This link joins a robot's shoulder to its elbow, 1,300 mm above. Both reducers' output faces lie 145 mm from the robot's middle plane. The shoulder's has a 290 mm pilot and 18 M16 on a 220 mm circle; the elbow's has 245 mm and 16 M16 on 190 mm. A balancer pin, 50 mm across and pressed in 24 mm, carries 30 kN. Its seat is 314 mm from the middle plane, 171 mm forward of the shoulder axis and 56 mm above it. Bending reaches 23 kN m, shoulder torque 17.5 kN m. Stop buffers, 80 x 60 mm, lie 100 mm from the middle plane. At the shoulder they strike at a radius of 243.5 mm, 7.5° either side of the centreline; at the elbow at 208.5 mm, 18° either side of a line that runs down the arm and 10° to the rear. A 40 mm cable harness runs inside. 300 a year.

Stiffness over 1,300 mm, several bosses and an inside passage call for a hollow casting. Ductile iron is more than twice as stiff as aluminium, and at 300 a year a pattern with one core is worthwhile. The round cup behind each hub's flange needs no core of its own, because it widens towards its mouth in the outer wall: from 356 mm across at the floor to 361 mm for the shoulder, and from 276 to 281 mm for the elbow. If it narrowed by those 2 mm a side instead, the pattern would tear the sand.

The arm is a closed box, 151 mm deep with 12 mm walls, wider at the shoulder than in the middle. Beside the lower core hole it is about 259 mm wide, and 23 kN m gives roughly 37 MPa. The two 100 mm core holes lie in a side wall, near the neutral axis, where they cost little.

Each hub has a 40 mm flange behind its pilot. Eighteen M16 at about 120 kN hold 18 × 120 × 0.15 × 0.11 = 36 kN m by friction, twice the shoulder's torque.

The stop lugs are cored out from inside, so that they freeze with the walls. Two ribs behind the shoulder's lug tie both side walls together. The harness enters by a 60 mm hole in the outer wall and leaves at the top.

The model, in CadQuery:

```python
"""Lower arm."""

import math

import cadquery as cq

ARM_LENGTH = 1300
DRAFT, STOCK, LEAD_IN = 1.5, 3, 1
PITCH = {3: 0.5, 4: 0.7, 5: 0.8, 6: 1.0, 8: 1.25, 10: 1.5, 12: 1.75, 16: 2.0, 20: 2.5}
CLEAR = {3: 3.4, 4: 4.5, 5: 5.5, 6: 6.6, 8: 9, 10: 11, 12: 13.5, 16: 17.5, 20: 22}
HEAD = {3: 5.5, 4: 7, 5: 8.5, 6: 10, 8: 13, 10: 16, 12: 18, 16: 24, 20: 30}
PLUG = 10
ZERO_PIN = 6  # for the gauge that sets an axis to its zero
RV2 = {"flange": 395, "carrier": 290, "out_circle": 220, "out_count": 18, "out_screw": 16}
RV3 = {"flange": 325, "carrier": 245, "out_circle": 190, "out_count": 16, "out_screw": 16}
RECESS = 6
OUTPUT_FACE = 145  # both carriers of the lower arm, across the robot
PIN_FACE = 314
CLAMP_LEVEL = 35
CLAMP_PITCH = 82
GLAND_PITCH = 84
ARM_SIDE = [(0, 0, 200), (251, 247, -150), (0, ARM_LENGTH, 160), (-998, 890, -900)]
ARM_NEAR, ARM_PARTING, ARM_FAR, ARM_WALL, ARM_EDGE = OUTPUT_FACE - RECESS, 220, 290, 12, 22
ARM_HOLES, ARM_HOLE_D = [(-20, 432), (14, 914)], 100
ARM_FLANGE, ARM_CABLE_WAY, ARM_INLET, ARM_CLAMP_AT, ARM_EARTH_AT = 185, 60, 330, 52, -110
ARM_OUTLET = ARM_FLANGE + STOCK + CLAMP_LEVEL
CRANK, CRANK_ANGLE, CRANK_BOSS_R = 180, 162, 44
PIN_D = 50
PIN_DEPTH = 24
PIN_SCREW = 20
BUFFER_FACE = (80, 60)
# half the lug's angle, and how far it lies off the arm's middle
STOP2 = {"rv": RV2, "lug": 7.5, "aside": 0}
STOP3 = {"rv": RV3, "lug": 18, "aside": 10}
LUG_TOP = 72
LUG_RIB = 12
LUG_WALL, LUG_TIP, LUG_CORNER, LUG_FILLET = 12, 8, 8, 5
SLOPE = math.tan(math.radians(DRAFT))


def polar(radius, angle):
    return radius * math.cos(math.radians(angle)), radius * math.sin(math.radians(angle))


def across(y, z=0, spin=0):
    """The workplane at that y and z that looks along -Y, turned by spin about its normal."""
    return cq.Workplane("XZ", origin=(0, y, z)).transformed(rotate=(0, 0, spin))


def turned(profile, x, y, z):
    """The points (radius, height), revolved about the line through (x, y, z) along +Y."""
    return cq.Workplane("XY", origin=(x, y, z)).polyline(profile).close().revolve(360, (0, 0, 0), (0, 1, 0))


def sector(plane, inside, outside, half, inset=0):
    """A piece of a ring between two radii, half degrees to each side of +x."""
    outer, inner = (
        [polar(radius, side * (half - math.degrees(math.asin(inset / radius)))) for side in sides]
        for radius, sides in ((outside - inset, (-1, 0, 1)), (inside + inset, (1, 0, -1)))
    )
    return (
        plane.moveTo(*outer[0])
        .threePointArc(outer[1], outer[2])
        .lineTo(*inner[0])
        .threePointArc(inner[1], inner[2])
        .close()
        .val()
    )


def kidney(plane, inside, outside, half, radius, inset=0):
    """A sector with round corners."""
    wire = sector(plane, inside, outside, half, inset)
    return wire.fillet2D(radius, wire.Vertices())


def belted(circles, inset=0):
    """The outline that lies round the circles like a belt, on the parting plane."""
    rounds = [(cq.Vector(x, z), radius - inset) for x, z, radius in circles]
    spans = []
    for (a, ra), (b, rb) in zip(rounds, rounds[1:] + rounds[:1]):
        way, lean = (b - a).normalized(), (ra - rb) / (b - a).Length
        out = way * lean + cq.Vector(way.y, -way.x) * math.sqrt(1 - lean**2)
        spans.append(((a + out * ra).toTuple()[:2], (b + out * rb).toTuple()[:2]))
    outline = across(ARM_PARTING).moveTo(*spans[0][0]).lineTo(*spans[0][1])
    for start, stop in spans[1:]:
        outline = outline.tangentArcPoint(start, relative=False).lineTo(*stop)
    return outline.tangentArcPoint(spans[0][0], relative=False).close()


def slab(inset, near, far, edge, edge_below):
    """A cast body, drafted both ways from the parting plane, with rounded edges."""
    return (
        belted(ARM_SIDE, inset)
        .extrude(near, taper=DRAFT)
        .union(belted(ARM_SIDE, inset).extrude(-far, taper=DRAFT))
        .faces("<Y")
        .edges()
        .fillet(edge)
        .faces(">Y")
        .edges()
        .fillet(edge_below)
    )


def tapped(d, depth, x, y, z):
    """A blind tapped hole from the face at y, with its core drilled deeper."""
    core, drill = (d - PITCH[d]) / 2, depth + 3 * PITCH[d]
    return turned(
        [(0, 0.5), (d / 2, 0.5), (d / 2, -depth), (core, -depth), (core, -drill), (0, -drill - core * 0.36)], x, y, z
    )


def stop_reach(stop):
    """The radii between which the lug and the buffers lie, outside the heads of the case's screws."""
    inside = stop["rv"]["flange"] / 2 + 4
    return inside, inside + BUFFER_FACE[0] + 4


def lug(stop, z, spin):
    """A drafted sector that stands on the arm."""
    root = ARM_NEAR + ARM_WALL / 2
    sections = [
        sector(across(root - level, z, spin), *stop_reach(stop), stop["lug"], level * SLOPE)
        for level in (0, root - LUG_TOP)
    ]
    return cq.Workplane(obj=cq.Solid.makeLoft(sections, True))


def lug_hollow(stop, z, spin):
    """The drafted room in a lug, which opens into the arm. The tip is thinner than the flanks, and freezes first."""
    mouth = ARM_NEAR + ARM_WALL + 1
    depth = mouth - LUG_TOP - LUG_TIP
    sections = [
        kidney(across(mouth - level, z, spin), *stop_reach(stop), stop["lug"], LUG_CORNER - lean, LUG_WALL + lean)
        for level, lean in ((0, 0), (depth, depth * SLOPE))
    ]
    return cq.Workplane(obj=cq.Solid.makeLoft(sections, True)).faces("<Y").edges().fillet(LUG_FILLET)


def crank_boss(foot, more=0):
    """The profile of the boss of the balancer's pin, from that far under its face."""
    return [(0, foot), (CRANK_BOSS_R + more + (STOCK - foot) * SLOPE, foot), (CRANK_BOSS_R + more, STOCK)]


ARM_HUBS = [(RV2, 0, ARM_SIDE[0][2]), (RV3, ARM_LENGTH, ARM_SIDE[2][2])]
ARM_LUGS = [(STOP2, 0, 90 + STOP2["aside"]), (STOP3, ARM_LENGTH, -90 + STOP3["aside"])]
CRANK_X, CRANK_Z = polar(CRANK, CRANK_ANGLE)
ARM_RELIEF = 140

# the outside
arm = slab(0, ARM_PARTING - ARM_NEAR, ARM_FAR - ARM_PARTING, ARM_EDGE, 10)
for place in ARM_LUGS:
    arm = arm.union(lug(*place))
arm = arm.union(turned([*crank_boss(ARM_PARTING - PIN_FACE, 1), (0, STOCK)], CRANK_X, PIN_FACE, CRANK_Z))

# the box between the hubs, with the hollows of the lugs, its core holes and cable ways
box = slab(ARM_WALL, ARM_PARTING - ARM_NEAR - ARM_WALL, ARM_FAR - ARM_PARTING - ARM_WALL, 12, 6)
for _, z, radius in ARM_HUBS:
    box = box.cut(across(ARM_FAR, z).circle(radius - 4).extrude(ARM_FAR - ARM_NEAR))
inside, outside = stop_reach(STOP2)  # two ribs tie both walls together behind the flanks of the J2 lug
for side in (-1, 1):
    box = box.cut(
        across(ARM_FAR, 0, 90 + side * STOP2["lug"])
        .moveTo((inside + outside) / 2 - 20, 0)
        .rect(outside - inside + 40, LUG_RIB)
        .extrude(ARM_FAR - OUTPUT_FACE)
        .edges("|Y")
        .fillet(5)
    )
for place in ARM_LUGS:
    box = box.union(lug_hollow(*place))
for x, z in ARM_HOLES:
    foot = ARM_HOLE_D / 2 + 2
    box = box.union(turned([(0, 0), (foot, 0), (foot - 130 * SLOPE, -130), (0, -130)], x, ARM_PARTING, z))
foot = ARM_CABLE_WAY / 2 + 2
box = box.union(turned([(0, 0), (foot, 0), (foot - 130 * SLOPE, 130), (0, 130)], 0, ARM_PARTING, ARM_INLET))
box = box.union(
    cq.Workplane("XY", origin=(0, ARM_OUTLET, ARM_LENGTH - ARM_SIDE[2][2] - 30)).circle(ARM_CABLE_WAY / 2).extrude(70)
)
arm = arm.cut(box)

# the far cup of each hub, which widens towards its mouth so that the pattern draws; the reliefs over the carriers
crank = turned([*crank_boss(-200), (CRANK_BOSS_R + 2, 80), (0, 80)], CRANK_X, PIN_FACE, CRANK_Z)
for _, z, radius in ARM_HUBS:
    cup = (
        turned([(0, 0), (radius - 22, 0), (radius - 18, 170), (0, 170)], 0, ARM_FLANGE + STOCK, z)
        .faces("<Y")
        .edges()
        .fillet(14)
    )
    height = 2 * RECESS + 1
    relief = (
        turned(
            [(0, 0), (ARM_RELIEF / 2, 0), (ARM_RELIEF / 2 - height * SLOPE, height), (0, height)], 0, ARM_NEAR - 1, z
        )
        .faces(">Y")
        .edges()
        .fillet(4)
    )
    arm = arm.cut(cup.cut(crank)).cut(relief)

# carrier seats, spot faces, carrier screws and grease plugs
for rv, z, _ in ARM_HUBS:
    inner, seat = ARM_RELIEF / 2 - 10, rv["carrier"] / 2
    arm = arm.cut(
        turned(
            [
                (inner, 0),
                (seat, 0),
                (seat, LEAD_IN - RECESS),
                (seat + LEAD_IN, -RECESS),
                (seat + LEAD_IN, -RECESS - 1),
                (inner, -RECESS - 1),
            ],
            0,
            OUTPUT_FACE,
            z,
        )
    )
    out_ring = (rv["out_circle"] / 2, 180 / rv["out_count"], 360, rv["out_count"])
    arm = (
        arm.cut(
            across(ARM_FLANGE + STOCK + 1, z)
            .polarArray(*out_ring)
            .circle(HEAD[rv["out_screw"]] / 2 + 1)
            .extrude(STOCK + 1)
        )
        .cut(
            across(ARM_FLANGE + 0.5, z)
            .polarArray(*out_ring)
            .circle(CLEAR[rv["out_screw"]] / 2)
            .extrude(ARM_FLANGE - OUTPUT_FACE + 1)
        )
        .cut(
            across(ARM_FLANGE + STOCK + 0.5, z)
            .pushPoints([(45, 0), (-45, 0)])
            .circle(PLUG / 2)
            .extrude(ARM_FLANGE + STOCK - OUTPUT_FACE - RECESS + 1)
        )
    )

# the face, the bore and the screw for a balancer pin
bore = PIN_DEPTH + 2
arm = (
    arm.cut(turned([(0, 0), (52, 0), (52, STOCK + 1), (0, STOCK + 1)], CRANK_X, PIN_FACE, CRANK_Z))
    .cut(
        turned(
            [
                (0, -bore),
                (PIN_D / 2, -bore),
                (PIN_D / 2, -LEAD_IN),
                (PIN_D / 2 + LEAD_IN, 0),
                (PIN_D / 2 + LEAD_IN, 0.5),
                (0, 0.5),
            ],
            CRANK_X,
            PIN_FACE,
            CRANK_Z,
        )
    )
    .cut(tapped(PIN_SCREW, 29, CRANK_X, PIN_FACE - bore, CRANK_Z))
)

# gland screws and earth screw
arm = arm.cut(
    across(ARM_FAR + 0.5, ARM_INLET)
    .pushPoints([(0, GLAND_PITCH / 2), (0, -GLAND_PITCH / 2), (ARM_EARTH_AT, 0)])
    .circle(3)
    .extrude(ARM_WALL + 1.5)
)

# conduit clamp screws
for x in (-CLAMP_PITCH / 2, CLAMP_PITCH / 2):
    arm = arm.cut(tapped(6, 12, x, ARM_FLANGE + STOCK, ARM_LENGTH - ARM_CLAMP_AT))

# Each axis has a zero hole in both its links. At its zero they lie in line, or side by side for a gauge with two pins.
for x, z in ((-ARM_SIDE[0][2] - 0.5, 0), (ARM_SIDE[2][2] - 12, ARM_LENGTH)):
    arm = arm.cut(cq.Workplane("YZ", origin=(x, ARM_FLANGE - 12, z)).circle(ZERO_PIN / 2).extrude(12.5))

result = arm
```
